A prosthetic knee's steel axle passes through an aluminium eye in each cheek of the frame. This part lines the eye so that the two never rub.

- Eye: reamed 12 mm, 4.5 mm long, entered from outside.
- Axle: hardened stainless steel, 9.97 mm, slid in by hand after this part is fitted, and removable for service.
- A cover plate lies on the eye's outer face, and the thigh joint's bush flange runs beside its inner face. Nothing may project at either end.
- Load: 3 kN across the axle, reversing at every step, with small movements.
- No greasing; rain and sweat.
- Two in each knee, 3,000 a year.

3 kN on 10 x 4.5 mm is 67 MPa, with fretting rather than full turns. Phosphor bronze carries that against hardened steel, resists damp and can be turned with a thin wall.

The outside is 12.03 mm, a 0.03 mm press in the eye. Pressing closes a 1 mm wall, so the bore is made 10.03 mm and shrinks towards 10, which still lets the 9.97 mm axle slide through. Outside and bore are cut in one chucking to keep the wall even.

There is no flange, since both ends must stay flush: the length is the eye's full 4.5 mm. The leading end tapers to 11.7 mm over 0.4 mm, so that the bush starts straight and doesn't shave the aluminium.

The model, in build123d:

```python
"""Axle bush. Pressed in wet with sealant, so that the axle never rubs the frame."""

import math
from build123d import *

SLOT_W = 35
AXLE_D = 10
AXLE_BUSH_D, AXLE_BUSH_PRESS = 12, 0.03
PLATE_Y = 22


def outline(corners, plane=Plane.XZ):
    with BuildSketch() as sketch:
        with BuildLine():
            for a, b in zip(corners, [*corners[1:], corners[0][:2]]):
                if len(b) == 3:
                    RadiusArc(a[:2], b[:2], -b[2])
                elif math.dist(a[:2], b) > 1e-6:
                    Line(a[:2], b)
        make_face()
    return plane * sketch.sketch


def backward(corners):
    ends = corners[::-1]
    return [ends[0][:2], *((*b[:2], -a[2]) if len(a) == 3 else b[:2] for a, b in zip(ends, ends[1:]))]


def half_section(outside, inside=None):
    """What is revolved about Z: both contours run upward."""
    return outline([*outside, *backward(inside or [(0, outside[0][1]), (0, outside[-1][1])])])


AXLE_BUSH_L, AXLE_BUSH_BORE = PLATE_Y - SLOT_W / 2, AXLE_D + AXLE_BUSH_PRESS  # it closes to size when it is pressed in
AXLE_BUSH_OUT = [((AXLE_BUSH_D + AXLE_BUSH_PRESS) / 2, 0), ((AXLE_BUSH_D + AXLE_BUSH_PRESS) / 2, AXLE_BUSH_L - 0.4), (AXLE_BUSH_D / 2 - 0.15, AXLE_BUSH_L)]

with BuildPart() as bush:
    revolve(half_section(AXLE_BUSH_OUT), Axis.Z)
    Hole(AXLE_BUSH_BORE / 2)

result = bush.part
```
